- Carries the servo that closes a small robot's claw. It rides at the end of the arm, so weight matters, and pupils should see the gears beneath it.
- Datum: midway between two pillars that stand 25 mm apart across the arm. They are 4.7 mm hexagons with M3 threads, and the plate rests on them.
- The micro servo hangs shaft down, 9 mm ahead of the datum. Case 22.8 × 12.2 mm, its long side across the arm and its middle on the centre line. The ears rest on the plate's top and have M2 holes 27.8 mm apart.
- An upright wall stands 5.9 mm behind the datum.
- Torque: 0.18 N m at stall. Servo mass: 13 g.
- Dry classrooms, frequent rebuilding; 2,000 a year.

Stall torque reaches the pillars as a couple of 0.18 / 0.025 = 7 N, so a light flat plate will do. I cut it from 2.5 mm clear acrylic by laser, with no bends.

The servo drops into a 23.2 × 12.6 mm window, 0.2 mm clear on each side, and its ears are screwed down through 2.2 mm holes. Two 3.2 mm holes take the pillars.

The outline is 36 × 23.2 mm with 4 mm corners. It keeps 3 mm outside the ear holes and 2.8 mm in front of the window. The rear edge lies 5.1 mm behind the pillar line, 0.8 mm short of the wall.

The weak places are inside: 1.4 mm between each pillar hole and the window's corner, and 1.2 mm between ear hole and window. The given positions force both, so these screws should only be tightened lightly.

CAD program (CadQuery, mm):

```python
"""Servo plate. Its underside lies on z = 0 and ahead is -y; the datum midway between the pillars is at x = 0, y = -17.4."""

import cadquery as cq

SHEET = 2.5
M3_HOLE, M2_HOLE = 3.2, 2.2
SERVO_OFFSET = 5.3
EAR_PITCH = 27.8
SERVO_WINDOW = (23.2, 12.6)
EAR_HOLES = [(-SERVO_OFFSET + way * EAR_PITCH / 2, 0) for way in (1, -1)]
CLAW_PILLAR_X = 12.5
CLAW_PILLAR_Y = -17.4
SERVO_PLATE_W, SERVO_PLATE_FRONT, SERVO_PLATE_BACK = 36, -35.5, -12.3
CLAW_SERVO_Y = -26.4


def servo_seat():
    """Window and ear holes for a servo whose shaft is at the origin, its lead toward +x."""
    window = (
        cq.Workplane("XY")
        .center(-SERVO_OFFSET, 0)
        .rect(*SERVO_WINDOW)
        .extrude(SHEET)
        .edges("|Z")
        .fillet(0.5)
    )
    ears = cq.Workplane("XY").pushPoints(EAR_HOLES).circle(M2_HOLE / 2).extrude(SHEET)
    return window.union(ears)


CLAW_PILLARS = [(way * CLAW_PILLAR_X, CLAW_PILLAR_Y) for way in (1, -1)]

seat = servo_seat()
plate = (
    cq.Workplane("XY")
    .center(0, (SERVO_PLATE_FRONT + SERVO_PLATE_BACK) / 2)
    .rect(SERVO_PLATE_W, SERVO_PLATE_BACK - SERVO_PLATE_FRONT)
    .extrude(SHEET)
    .edges("|Z")
    .fillet(4)
    .cut(seat.translate((SERVO_OFFSET, CLAW_SERVO_Y, 0)))
    .cut(cq.Workplane("XY").pushPoints(CLAW_PILLARS).circle(M3_HOLE / 2).extrude(SHEET))
)

result = plate
```
